This is the visible deck and rear wall of a round floor-cleaning robot, with the pit for its dust bin. Datum: the floor under the wheel axle; front is -y, z is up.

- Robot outline: 340 mm round, 97 high. A moving bumper forms the rim ahead of y -6; its lip slides over the deck at z 90.25.
- Six chassis towers, tops at z 76: (±85, -75), (±151, 28), (±104, 114). 2.9 mm screws come from below. From y -57 to 8 the chassis' side wall has an inside radius of 157 and ends at z 60.
- Bin: x ±89.5, y 10.5 to 98, down to z 26.3; flange underside z 81.3, with a spring detent at each side, y 70 to 75. The flange spans x ±104.5, y 1 to 107; the folded handle spans x ±114, y -4.5 to 52, from z 83.8 up. The filter reaches y 112, and its pull tab at x -38 reaches y 125 above z 59.
- Air enters on a 45° face, 114 x 19, centred at y 22.5, z 52.5. It leaves to a 34 mm fan inlet at y 116, z 55.
- Lid: 292 disc, underside z 93; 3 mm hinge pins at y -41, z 88.5. Its hinge neck, x ±39, swings about them at a radius of 16.4. A 10 x 2 magnet under it at y 134 pairs with one in the deck.
- Front cover: four 6.2 mm bosses, tips z 85, at (±58, -44), (±62, -112). The key board hangs from it through the deck: x ±43, y -110 to -70, underside z 83.4.
- Exhaust leaves at the rear, -x side; a speaker faces the +x side.
- A water tank slides out below z 20.
- Lifting load 38 N; 100,000 a year.

Deck, rear wall and bin pit are one moulding, so no joint lets dust from the pit reach the electronics. Some can still pass the detent windows, the opening in the 45° wall, which leaves a gap of about 4 mm under the air inlet's frame, and the fan port, which is open round the fan's inlet. PC-ABS takes the knocks on the rear wall, and the mould is polished for the visible faces.

Walls are 2.5 mm. The pit follows the bin, with a 45° front wall that is open at the air inlet, and a ledge at z 81.3 that carries the bin's flange. Two windows above that ledge catch the bin's detents.

Everything draws vertically except the exhaust and speaker holes, 83 of 2 mm on each side, which one rear slide forms. The fan port's sides lean 3° because the mould halves shut on each other there.

The rear wall ends at the bumper, so a 2 mm flange inside each end stiffens it. Its lower edge steps up to z 21 from y 52, which clears the tank. Six bosses reach down to the towers. The four rear ones stand 1.1 to 1.8 mm out past the deck's edge. If they ended at z 87.5 like the front pair, a gap of about 3 mm between them and the rim would trap the mould's steel, so that outer part of each boss runs up into the rim's underside, to z 91.3 at most. The rim's inner wall is 3.3 to 4 mm thick there instead of 2.4, so a faint sink may show in it at each of the four. Open cradles take the hinge pins from above.

CAD program (build123d, mm):

```python
"""Top shell."""

import math
from collections import namedtuple
from build123d import *

WALL, THIN = 2.5, 2.0
DRAFT, TALL_DRAFT, SHUT_OFF = 1.0, 0.6, 3.0  # the last where the halves of a mould shut on each other
CORNER, TIGHT_CORNER = 1, 0.8  # radii inside a corner between two walls; outside it is one wall more
Screw = namedtuple("Screw", "d length pilot boss clear")
LARGE = Screw(2.9, 9.5, 2.3, 6.2, 3.4)
SIDES = (1, -1)  # +x first, then -x
RADIUS, HEIGHT, SKIRT_Z = 170, 97, 14
RIM_R, RIM_LOW_Z, RIM_EDGE = 153.5, 92.7, 1.2
DECK_Z, DECK_R, DECK_SKIRT_Z = 90, 160, 82
DISC_Z = 93
PLINTH_R = 144.5
SEAM_Y = -29
SLOT_HALF, SLOT_Y0, SLOT_Y1 = 104, -31, -26.8
NOTCH_HALF, NOTCH_Y = 13, 159
KEY_Y = -96
KEY_R = 17.3
TAIL_Y, TAIL_SKIRT_Z, SKIRT_CHAMFER = 52, 21, 6
GRILLE_X, GRILLE_Z, GRILLE_PITCH, GRILLE_ROWS, GRILLE_COLUMNS, GRILLE_D = 57, 33, 4.6, 11, 8, 2
HINGE_Y = -41
HINGE_Z = 88.5
NECK_HALF = 39
NECK_R = 13.4
NECK_T = 3
FASCIA_SCREWS, FASCIA_BOSS_Z = [(58, -44), (62, -112)], 85
LID_MAGNET_Y, DECK_MAGNET_Z = 134, 86.7  # a pair that keeps the lid shut with 3 N
RESET_AT, RESET_D = (-47, -17), 3
WELL_HALF, WELL_Y0, WELL_Y1, WELL_Z, WELL_STEP_Z = 91, 9, 99.5, 26, 31
FILTER_BAY_HALF, FILTER_BAY_Y, FAN_PORT_HALF = 72, 113.5, 26
HANDLE_LEDGE_Z, FLANGE_LEDGE_Z = 83.4, 81.3
WELL_FOOT, WELL_FOOT_D, WELL_FOOT_Z, WELL_RIB_Y = (80, 83), 16, 35, 52
SLOPE_Y, SLOPE_Z, SLOPE_FOOT_Y = 22.5, 52.5, 36  # middle of the inlet, on a 45 degree wall
MOUTH_W = 114
BIN_RIM_Z = 83.8
BIN_FLANGE_HALF = 104.5
DETENT_Y = 70
HANDLE_Y = 50
HANDLE_OUT = 114
HANDLE_FRONT = -4.5
FRAME_Y = 100.55
FRAME_DEPTH = 11
FRAME_Z1 = 83.4
TAB_X, TAB_LENGTH, TAB_H = -38, 13, 24
MAGNET_D = 10
MAGNET_T = 2
CHASSIS_WALL_Z = 60
TOWERS = [(85, -75), (151, 28), (104, 114)]
TOWER_Z = 76
KEY_BOARD_HALF = 43


def rounded(*corners):
    """A face through corners (x, y) or (x, y, radius)."""
    with BuildSketch() as sketch:
        Polygon(*[c[:2] for c in corners], align=None)
        for x, y, radius in (c for c in corners if len(c) > 2 and c[2]):
            fillet(sketch.vertices().sort_by_distance((x, y, 0))[0], radius)
    return sketch.sketch


def rect(x0, x1, y0, y1, radius=0):
    return rounded((x0, y0, radius), (x1, y0, radius), (x1, y1, radius), (x0, y1, radius))


def symmetric(*corners):
    """A face from the corners of its +x half."""
    return rounded(*corners, *[(-c[0], *c[1:]) for c in reversed(corners)])


def segment(radius, y0=-500, y1=500, half=500):
    """The part of a disc between y0 and y1."""
    with BuildSketch() as sketch:
        Circle(radius)
        with Locations((0, (y0 + y1) / 2)):
            Rectangle(2 * half, y1 - y0, mode=Mode.INTERSECT)
    return sketch.sketch


def grown(sketch, amount):
    return Face(sketch.face().outer_wire().offset_2d(amount, Kind.INTERSECTION)) if amount else sketch


def both(places):
    """Each place, and its mirror image at -x."""
    return [(side * x, y) for side in SIDES for x, y in places]


def lean(height, angle=DRAFT):
    return height * math.tan(math.radians(angle))


def drafted(sketch, z0, z1, angle=DRAFT):
    """The sketch, true at z0, drawn out to z1; a positive angle narrows it on the way."""
    solid = Solid.extrude(Pos(0, 0, z0) * sketch.face(), (0, 0, z1 - z0))
    walls = [f for f in solid.faces() if abs(f.normal_at().Z) < 1e-6]
    return solid.draft(walls, Plane((0, 0, z0), z_dir=(0, 0, z1 - z0)), angle) if angle else solid


def cone(at, d, z0, z1, angle=DRAFT):
    """A round pin of diameter d at z0; a positive angle narrows it toward z1."""
    plane, height = Plane((*at, z0), z_dir=(0, 0, z1 - z0)), abs(z1 - z0)
    return Solid.make_cone(d / 2, d / 2 - lean(height, angle), height, plane) if angle else Solid.make_cylinder(d / 2, height, plane)


def rod(start, end, d):
    way = Vector(end) - Vector(start)
    return Solid.make_cylinder(d / 2, way.length, Plane(start, z_dir=way))


def across(sketch, x0, x1):
    """A side view (y, z), drawn out along x."""
    return Solid.extrude(Plane.YZ.offset(x0) * sketch.face(), (x1 - x0, 0, 0))


def turned(*corners, start=90, arc=360):
    """A profile of corners (radius, z) or (radius, z, fillet), revolved about z."""
    return Solid.revolve(Rot(0, 0, start) * Plane.XZ.location * rounded(*corners).face(), arc, Axis.Z)


def mirrored(*solids):
    return [*solids, *[s.mirror(Plane.YZ) for s in solids]]


def creases(solid, hollow):
    """A solid's sharp edges: the hollow ones, or the ridges."""
    normals = {}
    for face in solid.faces():
        for edge in face.edges():
            normals.setdefault(edge, []).append(face.normal_at(edge @ 0.5))
    folds = [(edge, pair[0] - pair[-1]) for edge, pair in normals.items()]
    return [edge for edge, fold in folds if fold.length > 0.2 and solid.is_inside(edge @ 0.5 + 0.02 * fold) == hollow]


def eased(solid, ridge, hollow=0, open_z=()):
    """The solid with its hollow edges and then its ridges rounded, but for those that lie level at open_z."""
    for radius, kind in ((hollow, True), (ridge, False)):
        edges = [e for e in creases(solid.solid(), kind) if not any(all(abs((e @ t).Z - z) < 0.01 for t in (0, 0.5, 1)) for z in open_z)] if radius else []
        solid = solid.solid().fillet(radius, edges) if edges else solid
    return solid


def pad(sketch, z0, z1, angle=DRAFT):
    add(drafted(sketch, z0, z1, angle))


def pocket(sketch, z0, z1, angle=DRAFT):
    remove(drafted(sketch, z0, z1, angle))


def remove(*solids):
    add(list(solids), mode=Mode.SUBTRACT)


def posts(places, d, z0, z1, angle=DRAFT):
    add([cone(at, d, z0, z1, angle) for at in places])


def holes(places, d, z0, z1, angle=0):
    remove(*[cone(at, d, z0, z1, angle) for at in places])


def bosses(places, root, tip, screw, depth=None):
    """Screw bosses, cored down to the wall that they stand on."""
    posts(places, screw.boss, tip, root, -DRAFT)
    holes(places, screw.pilot + 0.05, tip, tip + math.copysign(depth or abs(tip - root), root - tip), TALL_DRAFT)


def skin_r(z, inset=0):
    return RADIUS - inset - lean(z - SKIRT_Z, TALL_DRAFT)


def rim_outside():
    """The outer wall and the dished rim, from the bottom edge to the rim's inner edge."""
    return [(RADIUS, SKIRT_Z), (skin_r(HEIGHT), HEIGHT, RIM_EDGE), (skin_r(HEIGHT, 2.5), HEIGHT), (RIM_R + 0.4, RIM_LOW_Z, 0.8)]


def rim_inside():
    return [(RIM_R + WALL, DECK_Z + 0.7), (skin_r(HEIGHT, WALL), HEIGHT - 2.7, 1), (RADIUS - WALL, SKIRT_Z)]


def under_slope(rise):
    """All that lies under and ahead of the well's sloping wall, moved rise toward the bin."""
    line, foot = SLOPE_Y + SLOPE_Z + rise * math.sqrt(2), SLOPE_FOOT_Y + rise
    return across(rounded((line - 72, 72), (foot, line - foot, 2), (foot + lean(line - foot, 2), 0), (-20, 0), (-20, 72)), -130, 130)


def well_plan():
    return symmetric((WELL_HALF, WELL_Y0, 7), (WELL_HALF, WELL_Y1, 8), (FILTER_BAY_HALF, WELL_Y1), (FILTER_BAY_HALF, FILTER_BAY_Y, 4))


def well_rooms(grow):
    """The ledges of handle and flange, the bin's shaft, the recess of the lid's hinge and the room of the filter's tab: inside at grow = 0, outside at WALL."""
    down = lambda plan, z: drafted(grown(plan, grow), DECK_Z, z - grow)
    handle_ledge = symmetric((HANDLE_OUT + 2.5, HANDLE_FRONT - 1.5, 22), (HANDLE_OUT + 2.5, HANDLE_Y + 4.5, 1.5))
    flange_ledge = symmetric((BIN_FLANGE_HALF + 1, 0.1, 15), (BIN_FLANGE_HALF + 1, 94.2, 6), (90, 108.4, 4))
    floor_plan = rect(-FILTER_BAY_HALF, FILTER_BAY_HALF, WELL_Y0 + 10, FILTER_BAY_Y, 4)
    shaft = down(well_plan(), WELL_STEP_Z).fuse(down(floor_plan, WELL_Z)).cut(under_slope(-grow))
    # Deep for the hinge's neck, and shallower for the fingers behind it
    recess = down(rect(-NECK_HALF - 1.3, NECK_HALF + 1.3, HINGE_Y - 4.5, WELL_Y0 + 8, 1.5), HINGE_Z - NECK_R - NECK_T - 0.7).cut(drafted(rect(-60, 60, grow - 23, 60), 77.5 - grow, 60, -DRAFT))
    tab_room = rect(TAB_X - 3.5, TAB_X + 3.5, FILTER_BAY_Y - 8, FRAME_Y + FRAME_DEPTH + TAB_LENGTH + 2, 2)
    rooms = down(handle_ledge, HANDLE_LEDGE_Z), down(flange_ledge, FLANGE_LEDGE_Z), shaft, recess, down(tab_room, FRAME_Z1 - TAB_H - 2)
    return [eased(room, TIGHT_CORNER + grow, TIGHT_CORNER + WALL - grow, [DECK_Z]) for room in rooms]


def well_feet(grow):
    return [cone(at, WELL_FOOT_D - 2 * grow, WELL_FOOT_Z - grow, 10, -DRAFT) for at in both([WELL_FOOT])]


def well(grow):
    first, *others = well_rooms(grow)
    return first.fuse(*others).cut(*well_feet(grow))


def fan_port():
    return drafted(rect(-FAN_PORT_HALF, FAN_PORT_HALF, FILTER_BAY_Y - 3.8, FILTER_BAY_Y + 8), WELL_Z - 4, DECK_Z - WALL, SHUT_OFF)


def well_inlet():
    return drafted(rect(-MOUTH_W / 2 - 5.5, MOUTH_W / 2 + 5.5, SLOPE_Y - 12, SLOPE_Y + 11.6, 2), SLOPE_Z + 15, SLOPE_Z - 16, TALL_DRAFT)


def skirt_steps():
    """The step of the rear wall's lower edge over the tank, and the chamfer of its corner at the bumper."""
    tail = rounded((TAIL_Y - 5, SKIRT_Z), (TAIL_Y, TAIL_SKIRT_Z), (260, TAIL_SKIRT_Z), (260, SKIRT_Z))
    corner = rounded((-1.5, SKIRT_Z), (SKIRT_CHAMFER, SKIRT_Z), (-1, SKIRT_Z + SKIRT_CHAMFER + 1))
    return [across(side, -260, 260) for side in (tail, corner)]


def detent_windows():
    """The bin's detents catch under these, in the wall over the flange's ledge."""
    return mirrored(drafted(rect(BIN_FLANGE_HALF + 0.3, BIN_FLANGE_HALF + 5, DETENT_Y - 1.5, DETENT_Y + 6.5), BIN_RIM_Z + 1.1, FLANGE_LEDGE_Z - WALL - 1, -3))


def grille_places():
    return [(GRILLE_X + GRILLE_PITCH * (column + row % 2 / 2), GRILLE_Z + row * 0.75 * GRILLE_PITCH) for row in range(GRILLE_ROWS) for column in range(GRILLE_COLUMNS - row % 2)]


def behind(y):
    """All that lies behind a face that starts at y on the skirt's level, and leans back like the rear wall's ends."""
    return drafted(rect(-200, 200, y, 200), SKIRT_Z, HEIGHT + 1, TALL_DRAFT)


under = DECK_Z - WALL
deck_skirt = (DECK_R, DECK_SKIRT_Z), (DECK_R - 2.3, DECK_SKIRT_Z), (DECK_R - 2.5, under, CORNER), (RIM_R, under)
with BuildPart() as shell:
    # Rear wall with its rim
    knee, *inside = rim_inside()
    add(turned(*rim_outside(), (RIM_R, DECK_Z, TIGHT_CORNER), (RIM_R - 2, DECK_Z), (RIM_R - 2, under), (RIM_R + WALL - 0.2, under), (*knee, CORNER), *inside, start=0, arc=180))
    # A flange inside each end stiffens it, and its edge leans as the mould's halves need
    foot = DECK_R + lean(DECK_SKIRT_Z - SKIRT_Z, SHUT_OFF)
    flange = turned((foot, SKIRT_Z), *deck_skirt, (RIM_R + 1.5, DECK_Z + 1), (skin_r(HEIGHT, 1.5), HEIGHT - 1.5), (RADIUS - 1, SKIRT_Z), start=0, arc=5)
    add(mirrored(flange.cut(behind(THIN))))
    fillet([edge for edge in creases(shell.part, hollow=True) if THIN < edge.center().Y < 2 * THIN and edge.center().Z > SKIRT_Z + 1], TIGHT_CORNER)
    add(behind(0), mode=Mode.INTERSECT)
    remove(*skirt_steps())
    # Deck, with a skirt round its front and the bin well under it
    front = turned((RIM_R, DECK_Z), (DECK_R - 0.3, DECK_Z, 1), *deck_skirt)
    add(front.cut(behind(THIN / 2)))
    deck = cone((0, 0), 2 * (RIM_R + 1), under, DECK_Z, 0)
    for room, radius in zip(well_rooms(WALL), (CORNER, CORNER, CORNER, TIGHT_CORNER, TIGHT_CORNER)):
        deck = eased(deck.fuse(room), 0, radius)
    add(deck)
    remove(well(0), *well_feet(WALL))
    # Aprons behind the bumper's gaps, which lap the chassis' wall
    add(mirrored(drafted(rect(RIM_R - 0.4, RIM_R + 2, -15, 8), under, CHASSIS_WALL_Z - 2, TALL_DRAFT)))
    # Finger notch behind the lid
    pad(rect(-NOTCH_HALF - WALL, NOTCH_HALF + WALL, RIM_R - 4, NOTCH_Y + WALL, 5), RIM_LOW_Z + 0.2, under)
    add(turned((RIM_R - 8, DECK_Z), (RIM_R, DECK_Z, TIGHT_CORNER), (RIM_R + 0.4, RIM_LOW_Z), (RIM_R + 3, RIM_LOW_Z + 0.9), (RIM_R - 8, RIM_LOW_Z + 0.9), start=80, arc=20), mode=Mode.SUBTRACT)
    pocket(rect(-NOTCH_HALF, NOTCH_HALF, RIM_R - 6, NOTCH_Y, 3.5), HEIGHT, DECK_Z, 5)
    # The well's inlet, the fan's port, and the ribs that guide the bin
    remove(fan_port(), well_inlet(), *detent_windows())
    add(mirrored(drafted(rect(WELL_HALF - 0.8, WELL_HALF + 0.5, WELL_RIB_Y - 1, WELL_RIB_Y + 1), FLANGE_LEDGE_Z - 1, WELL_STEP_Z - 0.5, -DRAFT)))
    holes([RESET_AT], RESET_D, DECK_Z, DECK_Z - 1)
    # Seat of the lid's magnet
    posts([(0, LID_MAGNET_Y)], MAGNET_D + 2.8, under, DECK_MAGNET_Z - 0.4)
    holes([(0, LID_MAGNET_Y)], MAGNET_D + 0.2, DECK_MAGNET_Z - 0.4, DECK_MAGNET_Z + MAGNET_T)
    # Plinth of the fascia, seat of the lid, slots under the seam, window for the key board
    plinth = segment(PLINTH_R, y1=SEAM_Y - 4)
    add(mirrored(turned((PLINTH_R - 1.6, DECK_Z), (PLINTH_R, DECK_Z), (PLINTH_R - 0.1, DISC_Z), (PLINTH_R - 1.5, DISC_Z), start=-10, arc=94)))
    add(drafted(plinth, DECK_Z, DISC_Z).cut(drafted(grown(plinth, -1.6), DISC_Z, DECK_Z), drafted(rect(-NECK_HALF - 3, NECK_HALF + 3, HINGE_Y, 0), DISC_Z, DECK_Z)))
    remove(*mirrored(drafted(rect(55, SLOT_HALF, SLOT_Y0, SLOT_Y1, 1.5), DECK_Z, under, 0)))
    pocket(rect(-KEY_BOARD_HALF - 2, KEY_BOARD_HALF + 2, KEY_Y - KEY_R - 4, -54, 4), DECK_Z, under, 0)
    # Cradles of the hinge pins
    add(mirrored(drafted(rect(NECK_HALF + 2, NECK_HALF + 12, HINGE_Y - 3.8, HINGE_Y + 3.8), under, HINGE_Z - 3.6)))
    cradle = rounded((HINGE_Y - 1.7, DECK_Z + 1), (HINGE_Y - 1.58, HINGE_Z - 1.55, 1.5), (HINGE_Y + 1.58, HINGE_Z - 1.55, 1.5), (HINGE_Y + 1.7, DECK_Z + 1))
    remove(across(cradle, -NECK_HALF - 9.4, NECK_HALF + 9.4))
    # Dimples for the fascia's bosses, bosses for the chassis screws
    posts(both(FASCIA_SCREWS), LARGE.boss + 4.8, under, FASCIA_BOSS_Z - THIN)
    holes(both(FASCIA_SCREWS), LARGE.boss + 0.6, DECK_Z, FASCIA_BOSS_Z, DRAFT)
    holes(both(FASCIA_SCREWS), LARGE.clear, FASCIA_BOSS_Z, FASCIA_BOSS_Z - THIN)
    bosses(both(TOWERS[:1]), under, TOWER_Z, LARGE)
    # The rear bosses stand out past the deck's edge; that part runs up into the rim, so that no steel is trapped between them
    over_deck = cone((0, 0), 2 * (RIM_R + 1), DECK_Z - 1, HEIGHT, 0)
    add([cone(at, LARGE.boss, TOWER_Z, RIM_LOW_Z - 1, -DRAFT).cut(over_deck) for at in both(TOWERS[1:])])
    holes(both(TOWERS[1:]), LARGE.pilot + 0.05, TOWER_Z, under, TALL_DRAFT)
    # Exhaust at -x; the speaker's holes at +x
    remove(*[rod((x, 135, z), (x, RADIUS, z), GRILLE_D) for x, z in both(grille_places())])

result = shell.part
```
